Round the indicator lamp of a guitar pedal goes a small trim ring that covers the edge of its hole and keeps the lamp upright. The hole is 6.5 mm in a metal top 2.4 mm thick; the ring goes in from above, and the 5 mm lamp then comes up through it from inside, its dome ending 1.7 mm above the top's outer face and its wider collar stopping 5.9 mm below that face. It must fit without tools or glue and stay in when knocked by a shoe, at 20,000 a year.

Fitting without tools suggests a snap, and the lamp that follows can lock it. The ring is moulded in nylon (PA6), which bends without cracking.

A flange 7.9 mm across and 0.5 mm thick covers the hole's edge by 0.7 mm all round. Below it a 6.3 mm barrel is cut by 1 mm slots into six legs that can bend inward. They end 5.4 mm down, 0.5 mm above the lamp's collar.

The legs carry barbs 7.2 mm across, so each must close by 0.35 mm to pass the hole. The barbs start 2.25 mm down, and their ramps meet the hole's lower edge at 2.4 mm, which takes up the play.

The bore is 5.1 mm. Once the lamp is in, a leg can move 0.1 mm at most and the barbs can't come back through. Until then the snap is light. The barbs cost two slides in the mould.

The model, in OpenSCAD:

```openscad
// Bezel. Barbed legs snap behind the top, and their ramps take up its thickness; the lamp then keeps them spread.

$fn = 96;
eps = 0.01;

bezel_d = 7.9;
bezel_t = 0.5;
barrel_d = 6.3;
bezel_bore = 5.1;
bezel_l = 5.4;
bezel_legs = 6;
bezel_slot = 1;
barb_d = 7.2;
barb_start = 2.25;
barb_peak = 2.9;

// Flange, barrel and barb; the flange's underside is z = 0.
module bezel_outside() {
    r = bezel_t / 2;
    rotate_extrude()
        polygon(concat(
            [[0, bezel_t], [0, -bezel_l], [barrel_d / 2 - 0.1, -bezel_l], [barb_d / 2, -barb_peak],
             [barrel_d / 2, -barb_start], [barrel_d / 2, 0], [bezel_d / 2, 0]],
            [for (i = [0:24]) let (a = 90 * i / 24)
                [bezel_d / 2 - r + r * cos(a), bezel_t - r + r * sin(a)]]
        ));
}

module slot() {
    rotate([90, 0, 0])
        linear_extrude(bezel_d)
            offset(r = 0.3) offset(delta = -0.3)
                translate([-bezel_slot / 2, -2 * bezel_l])
                    square([bezel_slot, 2 * bezel_l]);
}

module bezel() {
    difference() {
        bezel_outside();
        translate([0, 0, -bezel_l - eps])
            cylinder(d = bezel_bore, h = bezel_l + bezel_t + 2 * eps);
        for (k = [0:bezel_legs - 1])
            rotate([0, 0, 360 * k / bezel_legs])
                slot();
    }
}

bezel();
```
